The worktop of a clean bench is thin stainless sheet. Three equal supports, side by side, carry it above the cabinet floor.

- Datum: the floor's top surface at mid-width.
- The worktop's underside is 67.6 mm up. It is bedded in silicone on the supports.
- The supports run across the bench, with centres 188 mm apart from front to back. The side walls leave 1,700 mm between them.
- 20 kg (196 N) may stand on any 250 × 250 mm of the worktop.
- The floor is 1.2 mm steel sheet and rests on the stand only at its two ends, 1,760 mm apart. The supports must stiffen it.
- Floor and supports are coated together after joining.
- The maker cuts, folds and welds sheet up to 2 m long.
- 1,200 a year.

The support has to fill a height and also act as a beam, because the floor beneath it hangs between its ends. A hat section does both with four folds. It is 1.2 mm DC01, laser-cut, folded, welded to the floor and powder-coated.

The top is 90 mm wide. At 188 mm between centres the gaps are 98 mm, so a 250 mm footprint always reaches a support. The full 67.6 mm height brings the top up to the worktop and sets the two flat layers far apart, which makes the beam stiff.

Suppose one bearer takes the whole load at mid-span, without help from the floor. The moment is 196 × 1,760 / 4 = 86,000 N·mm. With a section modulus of about 5,300 mm³ that is 16 MPa, a small part of what this steel bears.

The feet reach 18.8 mm beyond the webs, so spot-welding electrodes can get at them. A length of 1,690 mm leaves 5 mm free at each end.

CAD program (CadQuery, mm):

```python
"""Bearer."""

import cadquery as cq

WIDTH = 1800
T = 1.2
BEND_R = 2                                 # inside radius of the bends
BASE_Z = 670
WORK_Z = 740
POST_W = 50
INNER_X = WIDTH / 2 - POST_W

width = 90
height = WORK_Z - BASE_Z - 2 * T
length = 2 * INNER_X - 10

y, z = width / 2 - T, height - T

result = (
    cq.Workplane("YZ")
    .polyline([
        (-y - 20, 0), (-y, 0), (-y, z), (y, z), (y, 0), (y + 20, 0),
        (y + 20, T), (y + T, T), (y + T, height), (-y - T, height), (-y - T, T), (-y - 20, T),
    ])
    .close()
    .extrude(length / 2, both=True)
    # inside of the bends
    .edges("|X").edges("not (<Y or >Y or <Z or >Z)")
    .fillet(BEND_R)
    # outside of the bends
    .edges("|X").edges("(<Z or >Z) and (not (<Y or >Y))")
    .fillet(BEND_R + T)
)
```
